Closure for the inspection and drain openings of a survey boat's hulls. Crews open it a few times a season to look inside or let water out.

- Opening: 25 mm hole in a skin of 3 mm nominal thickness.
- Behind the skin sits a bonded ring of ASA plastic, 8 mm thick, threaded M24 × 1.5. Its near face is 3.15 mm below the skin's outer surface.
- Seal: flat rubber gasket on the skin, 38 mm outside, 25 mm inside, 1.5 mm thick, to be squeezed to 1.2 mm.
- It must hold 1 m of water.
- Nothing may stick out that catches a line, and bare fingers shouldn't be able to undo it.
- Fresh water and sun, 0 to 45 °C; the thread must not corrode or seize.

Quantity: 40 a year.

One metre of water pushes on the 25 mm opening with only 5 N, so sealing and handling decide the shape. The head is 42 mm across and covers the 38 mm gasket with 2 mm to spare all round. It is only 3 mm high with a 1 mm chamfer, so lines slide over it. Two blind 3 mm holes, 14 mm apart, take a pin spanner; fingers find no grip. They are 5 mm deep and end in the solid shank, so they open no leak.

The threaded ring begins 4.35 mm below the head once the gasket is squeezed. A 13 mm shank reaches right through it and engages about five turns. A 3 mm relief under the head lets the thread run out, so the head can come down on the gasket.

I turn it from black acetal rod, which neither corrodes nor seizes in a plastic thread and takes up little water.

The model, in OpenSCAD:

```openscad
// Cap. z = 0 is the underside of the head, 1.2 mm above the skin once the gasket is squeezed; z points out of the hull.

$fn = 96;

PORT = 1;
STARBOARD = -1;
SIDES = [PORT, STARBOARD];
CAP_D = 42;
CAP_H = 3;
CAP_CHAMFER = 1;
CAP_THREAD = 24;
CAP_SHANK = 13;
THREAD_CHAMFER = 1.2;
RELIEF_DEPTH = 1.2;
RELIEF_H = 3;
CAP_PIN_D = 3;
CAP_PIN_X = 7;
CAP_PIN_L = 5;
eps = 0.01;

module cap_profile() {
    polygon([
        [0, -CAP_SHANK],
        [CAP_THREAD / 2 - THREAD_CHAMFER, -CAP_SHANK],
        [CAP_THREAD / 2, -CAP_SHANK + THREAD_CHAMFER],
        // thread relief
        [CAP_THREAD / 2, -RELIEF_H],
        [CAP_THREAD / 2 - RELIEF_DEPTH, -RELIEF_H],
        [CAP_THREAD / 2 - RELIEF_DEPTH, 0],
        // head
        [CAP_D / 2, 0],
        [CAP_D / 2, CAP_H - CAP_CHAMFER],
        [CAP_D / 2 - CAP_CHAMFER, CAP_H],
        [0, CAP_H]
    ]);
}

module cap() {
    difference() {
        rotate_extrude() cap_profile();
        for (s = SIDES)  // for a pin spanner
            translate([s * CAP_PIN_X, 0, CAP_H - CAP_PIN_L])
                cylinder(d = CAP_PIN_D, h = CAP_PIN_L + eps);
    }
}

cap();
```
